A cable bundle of 28 mm leaves a hanging robot's base through a fixed steel tube and enters the part that swings. The end of the tube must be closed, so that dust does not get up it to the electronics.

The swinging part has a 74 mm bore round the tube's end, on the same axis. The tube is 70 mm outside, and its end lies inside that bore, near the surface. The bundle is clamped to the swinging part just beyond and turns with it, ±180°, so the closure must turn too and must not rub on the tube.

It is fitted after the cables and their plugs are in. Gear oil may be about. Quantity: 400 a year, with no mould.

The closure belongs to the swinging part, because bore and bundle then stand still against it and nothing slides on rubber. It is a disc that fills the 74 mm bore and is glued there, 1 mm clear of the fixed tube.

Its hole is 28 mm, as thick as the bundle. That leaves a band of 23 mm all round, so the disc has to be stiff enough to stay flat. I make it 8 mm thick.

Plugs on the cables rule out threading it on. One slit of 0.3 mm, from the hole to the rim, lets the disc open over the bundle. The bore does not close the slit again: the disc is drawn at 73.92 mm, 0.08 mm smaller than the bore, so nothing squeezes it. An open slit would let dust through, so its two faces are glued together when the disc is glued in.

NBR stands oil. The disc is cut by laser from flat sheet, which gives the hole and the narrow slit in one pass and needs no tool.

The model, in CadQuery:

```python
"""Tube gland. z is measured from the robot's mounting face and points down as the robot hangs; the fixed tube ends at z = 258."""

import cadquery as cq

SLIP = 0.04
CLAMPS = {"Base clamp": (17, 72), "Frame clamp": (28, 62), "Arm clamp": (21, 22), "Wrist clamp": (14, 18), "Hose clamp": (24, 24)}  # bore, and its height over the foot
FRAME_BORE = 74
GLAND_THICK = 8
TUBE_GLAND_LEVEL, GLAND_SLIT = 259, 0.3

level = cq.Workplane("XY", origin=(0, 0, TUBE_GLAND_LEVEL))
slit = level.box(FRAME_BORE, GLAND_SLIT, GLAND_THICK, centered=(False, True, False))

result = (
    level
    .circle(FRAME_BORE / 2 - SLIP)
    .circle(CLAMPS["Frame clamp"][0] / 2)
    .extrude(GLAND_THICK)
    .cut(slit)
)
```
